- The point where a catapult carriage pushes a 16.4 kg drone. There are two on each aircraft, 400 a year.
- Datum: the lower face of an aluminium anchor inside the belly, with distances counted downward, out of the aircraft.
- The anchor has an M10 × 1.5 thread, 12.5 mm deep, square to that face.
- The belly skin lies 1 to 2 mm below the datum and has a 16 mm hole round the stud.
- An open fork on the carriage, cut to suit the stud, pushes forward with up to 1,200 N, centred 7 mm below the datum. It must not slip off the end during the run, and must let go freely at its end.
- Outdoors, with grit and repeated launches. A dealer must be able to replace it with a spanner.

A round, necked stud lets the fork push squarely and slide away at the end of the run. I turn it from 7075-T6 bar and anodise it against wear and weather.

The fork runs in a 9 mm neck, 8 mm long and centred on the load. Above it a 15 mm shoulder seats on the anchor and passes the skin's 16 mm hole. Below it a 15 mm head keeps the fork from slipping off. Two flats, 13 mm across, are milled on the head for a spanner.

The weakest section is the 8 mm thread relief, 2.3 mm inside the anchor. The lever there is 9.3 mm: 1,200 × 9.3 / 50.3 mm³ = 222 MPa, less than half the alloy's yield strength of about 500 MPa. The threaded end reaches 12.3 mm into the 12.5 mm thread.

The model, in CadQuery:

```python
"""Launch stud. A fork of the carriage pushes on its neck, and the head keeps it in the fork."""

import cadquery as cq

STUD_PROFILE = [(8.2, -12.3), (10, -11.4), (10, -2.3), (8, -2.3), (8, 0), (15, 0), (15, 13.4), (13.8, 14)]  # M10
STUD_NECK, STUD_FLATS = (9, 3, 11), 13  # neck: diameter, from, to


def turned(outside):
    """Revolves a profile of (diameter, z) about z."""
    points = [(0, outside[0][1])] + [(d / 2, z) for d, z in outside] + [(0, outside[-1][1])]
    return cq.Workplane("XZ").polyline(points).close().revolve(360, (0, 0, 0), (0, 1, 0))


def neck(d, z0, z1):
    return cq.Workplane("XY").workplane(offset=z0).circle(2 * d).circle(d / 2).extrude(z1 - z0)


flats = (
    cq.Workplane("XY")
    .workplane(offset=STUD_NECK[2])
    .pushPoints([(side * (STUD_FLATS / 2 + 10) / 2, 0) for side in (1, -1)])
    .rect(10 - STUD_FLATS / 2, 20)
    .extrude(10)
)

result = turned(STUD_PROFILE).cut(neck(*STUD_NECK)).cut(flats)
```
